A utility vehicle's rear axle swings on two arms. Each arm needs a housing for its pivot bush; that makes 8,000 a year.

Interfaces:
- The arm is steel box tube, 40 mm wide, 60 mm high, wall 3 mm. The pivot's axis crosses it at mid-height, 30 mm from its front end.
- The bush is urethane, 34.4 mm outside, and is pressed in after the arm is welded and coated.
- The arm's fork, bolted up, leaves 42 mm between its inner washers, and the housing must not rub on them.

Load is up to 11 kN across the axis, reversing, with small swinging movements and plenty of grit. Parts that need machining after welding are unwelcome.

This can be a plain piece of tube. I take 42 × 4 mm in S355, which leaves a 34 mm bore. The bush is 0.4 mm larger and grips by its own squeeze. Urethane also forgives the slight shrinkage and ovalness that welding leaves, so the bore isn't reamed, only masked when the arm is coated.

The 42 mm outside leaves 9 mm of arm above, below and in front of the hole that the boss passes through. A much larger tube would cut the arm's end open.

It is sawn 40 mm long, flush with both sides of the arm, so it can be welded all round on each side. That leaves 1 mm to each washer. Pressure on the bush is 11,000 / (34 × 40) = 8 MPa.

CAD program (FreeCAD, mm):

```python
"""Swing boss."""

import FreeCAD as App
import Part
from FreeCAD import Vector

SWING_BOSS = (42, 4)
BOSS_LENGTH = 40

diameter, wall = SWING_BOSS

origin = Vector(0, 0, 0)
axis = Vector(1, 0, 0)

outer = Part.makeCylinder(diameter / 2, BOSS_LENGTH, origin, axis)
bore = Part.makeCylinder(diameter / 2 - wall, BOSS_LENGTH, origin, axis)

result = outer.cut(bore)
Part.show(result)
```
